A machine cabinet needs its base closed, 40 times a year, by a floor that carries only loose wires and seven earth studs. Measure y from the cabinet's front and x from its centreline. Five cross members with level tops lie at y 160-200, 370-410, 560-600, 1,030-1,070 and 2,060-2,100; side rails stand at x ±460. Along the front member the shut doors reach back to y 185, upright tabs stand at x ±9 to ±39 (y 191.5-195.5), and door jambs stand at x ±300 to ±340 (y 160-200). As a door opens, its heel sweeps back to y 212 between x ±240 and ±300, 3 mm above the member, or 2 mm where the door hangs without its washer. On the third member, tabs stand at x ±415 to ±445, y 565-569. The floor must rest on all five members and clear all of these. The air is dry, with some dust.

With only wires to carry, one flat sheet of 1.2 mm DC01 is enough, laser cut and stitch welded to the five members. It measures 918 x 1,874 mm without its tongues, which leaves 1 mm to each side rail and laps 15 mm onto the rear member.

The main edge stops at y 201, 1 mm behind the front member. The jambs end at y 200, flush with that member, so an edge at y 200 would touch them. Two tongues, 11 mm deep, reach 10 mm onto that member from x 45 to 295 on each side. They pass the upright tabs by 6 mm, the jambs by 5 mm and the shut doors by 5 mm. The heel of an opening door passes over them with 1.8 mm to spare, or 0.8 mm without its washer, so stitch the tongues only between x 45 and 240, and keep the rest free of spatter. Notches in both side edges, 59 mm deep and 19 mm long, clear the tabs on the third member by 4 mm.

The rear bay spans 990 mm unsupported, so nobody should kneel on it.

The model, in CadQuery:

```python
"""Floor. Here y = 0 is the cabinet's mid-depth, 1,050 mm behind its front, and z = 0 the top of the cross members."""

import cadquery as cq

SIDES = (-1, 1)
WIDTH = 1000
DEPTH = 2100
HALF = WIDTH / 2
TUBE = 40
SHEET = 1.2
INNER = HALF - TUBE
RECESS_X, RECESS_Y = 300, 160
BACKPLATE_RAIL_Y = 580
SILL_LAP = (45, RECESS_X - 5, 11)
FLOOR_LAP = 15
TAB = 30
BACKPLATE_TABS = 430
BACKPLATE_Y = BACKPLATE_RAIL_Y - 15


def span(x, y, z):
    """A box between limits; a single number is a width about the middle."""
    limits = [sorted(s) if isinstance(s, tuple) else (-s / 2, s / 2) for s in (x, y, z)]
    corner = tuple(low for low, _ in limits)
    return cq.Workplane("XY", origin=corner).box(*(high - low for low, high in limits), centered=False)


front = RECESS_Y + TUBE + 1 - DEPTH / 2  # 1 mm clear of the door jambs
floor = span(2 * INNER - 2, (front, DEPTH / 2 - TUBE + FLOOR_LAP), (0, SHEET))
for s in SIDES:  # tongues onto the front member, and notches round the third member's tabs
    floor = floor.union(span((s * SILL_LAP[0], s * SILL_LAP[1]), (front - SILL_LAP[2], front), (0, SHEET)))
    floor = floor.cut(
        span((s * (BACKPLATE_TABS - TAB), s * INNER), (BACKPLATE_Y - 4 - DEPTH / 2, BACKPLATE_RAIL_Y - DEPTH / 2), (0, SHEET))
    )

result = floor
```
